In a 25 mm air cylinder, this piston turns up to 0.7 MPa into 344 N on a 10 mm rod. The rod has a shoulder and a 5.98 mm spigot 4.8 mm long; an M4 screw with 9 mm washers, 3.5 mm high in all, clamps it from the rear and must not stand out. The piston carries bought rings: a seal 25 × 18 for a 2.5 mm groove, a split wear ring 25 × 22 × 2, a split rubber magnet 24 × 18 × 2 read by switches outside the barrel, and a 6 × 1 O-ring round the spigot. Each face holds a soft bumper, 15.4 mm across and 1.8 mm thick with a 16.3 × 0.7 mm bead, that must stand 0.6 mm proud. With the piston home, air enters through the barrel wall up to 0.65 mm ahead of its rear face. Every millimetre of length makes the cylinder longer. The rod's other guide is in front. Quantity: 30,000 a year.

Length decides the layout. Three grooves of 2.15, 2.5 and 1.9 mm between four 0.8 mm lands add up to 9.75 mm. The wear ring goes rearmost, as far as possible from the rod's other guide. The magnet's groove is 0.1 mm narrower than the ring, which pinches it in place.

6061-T6 is light, turns well and does not short-circuit the magnet as steel would. The three ring grooves, the hub bore and the rod's seat are turned in one chucking, so seal and wear ring run true to the rod.

The outside is 24.5 mm, so the wear ring touches the barrel first. The rear land is only 23.5 mm to let the incoming air past.

Each face has a 15.6 mm pocket, 1.2 mm deep, with a 16.4 mm undercut where the bumper's bead snaps in. The rod's shoulder bears on about 29 mm², so full push adds 12 MPa to the screw's clamping pressure. A 9.5 mm recess sinks the screw head level with the rear face.

The part in CadQuery (millimetres):

```python
"""Piston. Rear face at z = 0; the rod's shoulder seats on the floor of the front pocket."""

import cadquery as cq

BORE = 25
DEBURR = 0.2
LAND = 0.8
BEAD_T = 0.7
POCKET_D, POCKET_DEPTH, UNDERCUT_D = 15.6, 1.2, 16.4
PISTON_D, TAIL_D = 24.5, 23.5  # the smaller land lies under the rear drilling
WEAR_ROOT_D = 21.95
WEAR_GROOVE_W = 2.15
SEAL_ROOT_D = 18
SEAL_GROOVE_W = 2.5
MAGNET_BORE = 18
MAGNET_T = 2
MAGNET_GROOVE_W = MAGNET_T - 0.1  # pinches the ring
HUB_BORE, HEAD_ROOM_D, HEAD_ROOM = 6, 9.5, 3.5
JOINT_D = 7.5
JOINT_W = 1.4
WEAR_Z = LAND + WEAR_GROOVE_W / 2
SEAL_Z = WEAR_Z + LAND + (WEAR_GROOVE_W + SEAL_GROOVE_W) / 2
MAGNET_Z = SEAL_Z + LAND + (SEAL_GROOVE_W + MAGNET_GROOVE_W) / 2
PISTON_L = MAGNET_Z + MAGNET_GROOVE_W / 2 + LAND
PISTON_GROOVES = [(WEAR_ROOT_D, WEAR_Z, WEAR_GROOVE_W), (SEAL_ROOT_D, SEAL_Z, SEAL_GROOVE_W), (MAGNET_BORE, MAGNET_Z, MAGNET_GROOVE_W)]
ROD_SEAT_Z = PISTON_L - POCKET_DEPTH

piston = (
    cq.Workplane("XY")
    .circle(TAIL_D / 2)
    .extrude(LAND)
    .faces(">Z")
    .workplane()
    .circle(PISTON_D / 2)
    .extrude(PISTON_L - LAND)
    .edges("<Z or >Z")
    .chamfer(DEBURR)
    .faces(">Z")
    .workplane()
    .cboreHole(HUB_BORE, POCKET_D, POCKET_DEPTH)
    .faces(">Z")
    .workplane(offset=-POCKET_DEPTH)
    .cskHole(JOINT_D, JOINT_D + 2 * DEBURR, 90, JOINT_W)
    .faces("<Z")
    .workplane()
    .cboreHole(HEAD_ROOM_D, POCKET_D, POCKET_DEPTH, HEAD_ROOM)
)

for root, z, width in PISTON_GROOVES:
    groove = (
        cq.Workplane("XY", origin=(0, 0, z))
        .circle(BORE / 2)
        .circle(root / 2)
        .extrude(width / 2, both=True)
    )
    piston = piston.cut(groove)

for z in (POCKET_DEPTH - BEAD_T, ROD_SEAT_Z):
    undercut = cq.Workplane("XY", origin=(0, 0, z)).circle(UNDERCUT_D / 2).extrude(BEAD_T)
    piston = piston.cut(undercut)

result = piston
```
